- Earth sleeve of a vehicle charging socket. It grips the plug's 6 mm pin, and must touch it before line and neutral do.
- Datum: the fixed face that stops it from moving back; z toward the plug.
- Its way in the plastic housing: 11.4 mm bore, narrowing to 11.2 at z 8; then 9.5 mm, narrowing to 8.9 at z 36, where a 6.6 mm mouth begins.
- Behind the datum: a passage of 7.8 mm bore, 17.5 mm long.
- An O-ring, 8.5 x 1.5 mm, must seal it in the wider bore.
- Line and neutral sleeves begin at z 32.6.
- Wire: 10 mm² stranded copper, joined before fitting. It carries fault current until the breaker trips.
- Plugged in daily, in damp air, -30 to +50 °C.
- One per socket, 2,000 a year.

A grip that lasts needs a springy metal that conducts: phosphor bronze, turned from both ends, slit and silver plated.

- **Fingers:** two crossed slits, 20 mm long, make four fingers. The bore is 5.8 mm over the first 3 mm, so the pin springs each finger out by 0.1 mm; behind that it runs clear at 6.2 mm. The stress is about 3 x 110,000 x 0.1 x 0.94 / 18.5² = 91 MPa. With 10 mm slits it would be about 430 MPa, near yield.
- **Section:** at the slits 20 mm² of metal is left, twice the wire's section. Bronze conducts far less well than copper, so its heating is to be tested.
- **Order:** the tip stands at z 35.6, 3 mm ahead of line and neutral.
- **Collar:** 11 mm across and 7.8 mm long, it floats 0.2 mm between step and rear stop. Its groove squeezes the O-ring by about 20%.
- **Wire:** a 7.5 mm barrel, bored 4.6 mm and 11 mm deep, is crimped on. It fits the rear passage.

The model, in CadQuery:

```python
"""Earth contact."""

from math import radians, tan
import cadquery as cq

WALL = 2.5
RIM_H = 12.5
WELL_DEPTH = 35.5
TUBE_BELOW_RIM = 8
POWER = {"tube": 13.8, "pin": 6, "sleeve": 8.2, "room": 8.9, "collar": 11, "barrel": 7.5, "wire": 4.6, "ring": (8.5, 1.5), "groove": (8.9, 2)}  # diameters of a way, and its O-ring
PILOT = {"tube": 9.3, "pin": 3, "sleeve": 4.7, "room": 5.4, "collar": 6.5, "barrel": 3.5, "wire": 1.5, "ring": (5, 1), "groove": (5.2, 1.5)}
SLEEVES = {"Earth": (POWER, 0, 20), "Power": (POWER, 3, 20), "Pilot": (PILOT, 6, 16)}  # way, set-back and slits: earth makes first, the pilots last (IEC 62196-1)
COLLAR_ROOM, CONTACT_FLOAT, TUBE_NOSE = 8, 0.2, 2
SLIT_ROOT, RELIEF_RUN_OUT, SLIT_W, BARREL_L, CRIMP_DEPTH = 2, 0.5, 0.6, 14, 11  # ROOT: the bore runs on past the slits
CONTACT_LAND, CONTACT_GRIP, CONTACT_RELIEF = 3, 0.1, 0.1  # the pin springs each finger out at its land and runs clear behind it
CONTACT_CHAMFER, DRILL_POINT = 0.25, 118
WELL_FLOOR = RIM_H - WELL_DEPTH
HOUSING_BACK = WELL_FLOOR - WALL
CONTACT_SEAT = HOUSING_BACK - COLLAR_ROOM
TUBE_TIP = RIM_H - TUBE_BELOW_RIM
CONTACT_TIP, COLLAR_L = TUBE_TIP - TUBE_NOSE - CONTACT_SEAT - 2 * CONTACT_FLOAT, COLLAR_ROOM - CONTACT_FLOAT


def turned(*profile):
    """A solid of revolution about z, through points (radius, z)."""
    return cq.Workplane("XZ").polyline(profile).close().revolve(360, (0, 0, 0), (0, 1, 0))


kind = "Earth"

way, set_back, slit = SLEEVES[kind]
tip, edge = CONTACT_TIP - set_back, CONTACT_CHAMFER
sleeve, collar, barrel, pin, wire = (way[k] / 2 for k in ("sleeve", "collar", "barrel", "pin", "wire"))
point = tan(radians(90 - DRILL_POINT / 2))
land, relief, floor = pin - CONTACT_GRIP, pin + CONTACT_RELIEF, tip - slit - SLIT_ROOT

body = turned(
    (0, CRIMP_DEPTH - BARREL_L + wire * point), (wire, CRIMP_DEPTH - BARREL_L), (wire, -BARREL_L), (barrel - edge, -BARREL_L), (barrel, edge - BARREL_L), (barrel, 0),
    (collar, 0), (collar, COLLAR_L), (sleeve, COLLAR_L), (sleeve, tip - edge), (sleeve - edge, tip),
    (pin + edge, tip), (land, tip - edge - CONTACT_GRIP), (land, tip - CONTACT_LAND), (relief, tip - CONTACT_LAND),
    (relief, floor + RELIEF_RUN_OUT), (land, floor + RELIEF_RUN_OUT), (land, floor), (0, floor - land * point),
)

groove_d, groove_w = way["groove"]
groove = (
    cq.Workplane("XY", origin=(0, 0, (COLLAR_L - groove_w) / 2))
    .circle(way["tube"] / 2)
    .circle(groove_d / 2)
    .extrude(groove_w)
)

slits = cq.Workplane("XY", origin=(0, 0, tip - slit))
slit_x = slits.box(way["collar"], SLIT_W, slit, centered=(True, True, False))
slit_y = slits.box(SLIT_W, way["collar"], slit, centered=(True, True, False))

result = body.cut(groove).cut(slit_x).cut(slit_y)
```
